We need a finger nut that seals a 1/8 in waste tube (up to 3.25 mm) where it passes through a carboy's cap insert. It screws into a 1/4-28 UNF port and presses on a loose ferrule.

Heights are from the port's flat floor. The port's mouth is at 8.4 mm and its thread ends at 1.4 mm. The ferrule is 5 mm high, 4.8 mm across up to 2.4 mm, then tapers to a 3.7 mm nose. It may lie 0.30 mm off centre, and its nose must close by 0.12 mm a side. The ferrule has to be the stop.

Tightening takes 400 N mm and gives about 290 N of thrust. The next nut's axis is 13.1 mm away. The nut stays dry, at 5 to 50 °C. Quantity: 8,000 a year.

At 8,000 a year a mould pays, and acetal gives a strong thread in a thin wall.

The ferrule tapers at about 12° a side, so I give the tip a 30° cone. It bites at the nose and releases again. Its 4.4 mm mouth gathers a nose (4.38 − 3.7) / 2 = 0.34 mm off centre, just over the 0.30 needed. The price is a wall of only 0.43 mm under the thread root at the tip, which needs a torque test.

Tight, the tip stands 4.2 mm above the floor. With a 12 mm shank the head then stays 7.8 mm clear of the port's mouth.

The head is 9.4 mm across, leaving 3.7 mm to its neighbour, and 10.3 mm tall with 16 flutes. Two fingers each push 400 / 9.4 = 43 N. A 5 mm socket cores the head to a wall of about 2 mm, and the bores and head have 0.5° of draft.

The model, in CadQuery:

```python
"""Small nut. It stands on its tip at z = 0, which is 4.2 mm above the port's floor when tight."""

from math import radians, tan
import cadquery as cq

INCH = 25.4
DRAFT = tan(radians(0.5))


class SMALL:
    d, pitch = 6.35, INCH / 28
    shank, head_d, head_h, head_edge, socket_d = 12, 9.4, 10.3, 0.4, 5
    flutes, flute_r, flute_depth = 16, 1, 0.2
    nose_d = 3.7
    socket_depth, throat_d, bore_top, seat_depth = 8, 3.4, 13.5, 0.8


HEAD_ROOT = 0.7  # blend under a nut's head
SEAT_SLOPE = tan(radians(30))  # a nut's cone is blunter than its ferrule's: it bites at the nose and lets go again
SQUEEZE = 0.12  # a side: the tight nut closes the ferrule's nose on the tube


def throat_z(f):
    """Height above a nut's tip at which its cone meets its bore."""
    return f.seat_depth + ((f.nose_d - f.throat_d) / 2 - SQUEEZE) / SEAT_SLOPE


f = SMALL

top, head_r, lead = f.shank + f.head_h, f.head_d / 2, f.pitch / 2
top_r = head_r - f.head_h * DRAFT
throat_r, socket_r = f.throat_d / 2, f.socket_d / 2 - f.socket_depth * DRAFT
mouth_r = throat_r + throat_z(f) * SEAT_SLOPE
bore_r = throat_r + (f.bore_top - throat_z(f)) * DRAFT

nut = (
    cq.Workplane("XZ")
    .moveTo(mouth_r, 0)
    .lineTo(f.d / 2 - lead, 0)
    .lineTo(f.d / 2, lead)
    .lineTo(f.d / 2, f.shank - HEAD_ROOT)
    .tangentArcPoint((HEAD_ROOT, HEAD_ROOT), relative=True)
    .lineTo(head_r, f.shank)
    .lineTo(top_r + f.head_edge * DRAFT, top - f.head_edge)
    .lineTo(top_r - f.head_edge, top)
    .lineTo(f.socket_d / 2, top)
    .lineTo(socket_r, top - f.socket_depth)
    .lineTo(bore_r, f.bore_top)
    .lineTo(throat_r, throat_z(f))
    .close()
    .revolve(360, (0, 0, 0), (0, 1, 0))
)

flute = cq.Solid.makeCone(f.flute_r, f.flute_r + f.head_h * DRAFT, f.head_h)
flutes = (
    cq.Workplane("XY", origin=(0, 0, f.shank))
    .polarArray(head_r + f.flute_r - f.flute_depth, 180 / f.flutes, 360, f.flutes)
    .eachpoint(lambda loc: flute.moved(loc))
)

result = nut.cut(flutes)
```
